A spur pinion sits on a keyed motor shaft in a robot's swing drive and has to be kept from creeping off; the key takes the torque and the straight teeth give no thrust. Seen from the pinion's end face, the 32 mm shaft stops 2 mm inside the bore and has an M10 thread in its end, the tooth roots lie on 53.75 mm, and the reducer begins 18 mm away. It runs in grease at up to 4,200 rpm, and one goes into each of 1,000 robots a year.

Because the shaft ends 2 mm short, a plain disc pulled up by one screw clamps the pinion against the shaft's collar and not against the shaft's end. A diameter of 44 mm gives it a seat about 5 mm wide round the bore and stays inside the tooth roots.

The 18 mm to the reducer settles the screw. On a disc 8 mm thick, an M10 cap head would stand another 10 mm and just touch. I countersink the hole to 22.4 mm, so the head lies flush and 10 mm stay free. The cone is 5.7 mm deep and leaves 2.3 mm of straight 11 mm hole below it.

It is a simple lathe part with little load, so free-cutting steel is enough. The edges are chamfered 0.5 mm, and the disc is tumbled and zinc-plated.

CAD program (build123d, mm):

```python
"""Swing pinion retainer."""

import math
from dataclasses import dataclass
from build123d import *

SLIP = 0.04
CLOSE_FIT = 0.02  # the middle of H7 and of h7, for the spigots that centre the wrist's gears
CLEAR = {3: 3.4, 4: 4.5, 5: 5.5, 6: 6.6, 8: 9, 10: 11, 12: 13.5, 16: 17.5, 20: 22}


@dataclass(frozen=True)
class Motor:
    """AC servo motor: the flange face is z = 0, the shaft points to -z, the sockets lie toward +x."""
    name: str
    sold_as: str
    square: float
    corners: float  # diameter over the flange's corners
    flange_t: float
    frame_l: float
    pilot_d: float
    circle: float
    screw: int
    collar: tuple  # diameter, length
    shaft: tuple  # diameter, end
    key: tuple  # width, top from the axis
    end_screw: int
    rotor: tuple  # diameter, length
    bearing: tuple  # outside, width
    seal_d: float
    brake: tuple  # diameter, length
    encoder: tuple
    grams: tuple  # stator, rotor, brake, encoder
    angled: bool = False  # the sockets look to the rear
    plug: int = 40  # the power socket: M40 bears 70 A, M23 28 A
    slip: float = SLIP  # how much smaller the pilot is than its name

    @property
    def o_ring(self):
        return math.ceil(self.pilot_d + 4)

    def socket(self, power):
        """The mouth of the power or the encoder socket."""
        r, z = (self.square / 2, self.frame_l - 24) if power else (self.encoder[0] / 2, self.frame_l + self.brake[1] + self.encoder[1] / 2)
        return up(z - 10 if power else z + 14, r + (18 if power else 11)) if self.angled else front(r + (22 if power else 14), 0, z)


MAIN_MOTOR = Motor("Main motor", "AC servo motor 180 frame, 400 V 4.4 kW, 28.4 N m at 19 A, 71 N m peak, up to 4200 rpm, with 24 V brake 60 N m and absolute encoder",
                   180, 230, 18, 155, 114.3, 200, 12, (35, 12), (32, 65), (10, 19), 10, (92, 100), (72, 17), 52, (138, 48), (96, 36), (14000, 5800, 3200, 500))
WRIST_MOTOR = Motor("Wrist motor", "AC servo motor 130 frame, 400 V 1.8 kW, 11.5 N m at 7.2 A, 29 N m peak, up to 3900 rpm, with 24 V brake 20 N m and absolute encoder",
                    130, 166, 12, 162, 110, 145, 8, (25, 19), (22, 60), (6, 13.5), 6, (62, 110), (52, 15), 40, (104, 44), (80, 36), (6200, 2900, 1500, 400), True, 23, CLOSE_FIT)


def up(z, x=0, y=0):
    return Plane((x, y, z), (1, 0, 0), (0, 0, 1))


def front(x, y=0, z=0):
    return Plane((x, y, z), (0, 1, 0), (1, 0, 0))


def outline(*corners):
    """A polygon; a third number rounds that corner."""
    with BuildSketch() as sketch:
        Polygon(*[c[:2] for c in corners], align=None)
        for x, y, radius in (c for c in corners if len(c) > 2):
            fillet(sketch.vertices().sort_by_distance((x, y, 0))[0], radius)
    return sketch.sketch


def turn(plane, profile, mode=Mode.ADD):
    """A profile of (radius, height) corners, revolved about the plane's normal."""
    return revolve(plane.location * Plane.XZ.location * outline(*profile), Axis(plane.origin, plane.z_dir), mode=mode)


def each(cuts):
    return [cut for entry in cuts.values() for cut in (entry if isinstance(entry, list) else [entry])]


def machine(cuts):
    """Takes the seats, pads and holes out of the part that is being built."""
    for cut in each(cuts):
        add(cut.tools(), mode=Mode.SUBTRACT, clean=False)


def turned(outside, inside=None, cuts=None):
    """A turned piece between two profiles that both rise along z."""
    with BuildPart() as piece:
        turn(up(0), outside + (inside or [(0, outside[0][1]), (0, outside[-1][1])])[::-1])
        machine(cuts or {})
    return piece.part


RETAINERS = {MAIN_MOTOR: (44, 8), WRIST_MOTOR: (30, 5)}  # diameter and thickness of the disc that holds a pinion on its shaft; its screw is sunk flush


def retainer_profiles(motor):
    d, t = RETAINERS[motor]
    hole, cone = CLEAR[motor.end_screw] / 2, 1.12 * motor.end_screw
    return [(d / 2 - 0.5, 0), (d / 2, 0.5), (d / 2, t - 0.5), (d / 2 - 0.5, t)], [(hole, 0), (hole, t + hole - cone), (cone, t)]


result = turned(*retainer_profiles(MAIN_MOTOR))
```
